- Keeps a ball bearing on the stainless lead screw of a small gripper drive.
- Datum: the bearing's end face. Its inner ring is 8 mm in the bore and 12.5 mm outside. The outer ring stands still and must not be touched.
- The screw has an M8 thread from 1 mm inside the bearing to 4.6 mm beyond the datum.
- A drive nut's flange comes within 7 mm of the datum, in a chamber 17 mm wide.
- Load: 640 N along the screw, away from the nut and into the bearing, when the drive stalls at its open stop.
- It turns with the screw at up to 500 rpm, both ways, and must not work loose.
- Dry, greased housing. 500 a year.

The ring has to push on the inner ring alone, so its foot is 10.5 mm across, well inside the 12.5 mm. Above a small chamfer it grows to 11.6 mm, still clear of the outer ring.

It is 4 mm thick, all of it tapped M8. This uses the thread that stands out of the bearing and leaves 3 mm to the drive nut. At stall, the foot sees 640 / 36 mm² = 18 MPa.

Brass C360 is strong enough, cuts cleanly and doesn't seize on a stainless thread. In a dry, greased housing it needs no coating.

The outside is plain, without flats or holes. The fitter grips it round and sets it with thread-locker, as the drive turns both ways. That makes it harder to undo, which I accept for a joint that is rarely opened. It is turned and tapped from bar in one go.

CAD program (CadQuery, mm):

```python
"""Lock ring."""

import cadquery as cq

LOCK_RING_PROFILE = [(4, 0), (5.25, 0), (5.8, 0.55), (5.8, 4), (4, 4)]

# Revolves a profile of (radius, z) corners about z.
result = (
    cq.Workplane("XZ")
    .polyline(LOCK_RING_PROFILE)
    .close()
    .revolve(360, (0, 0, 0), (0, 1, 0))
)
```
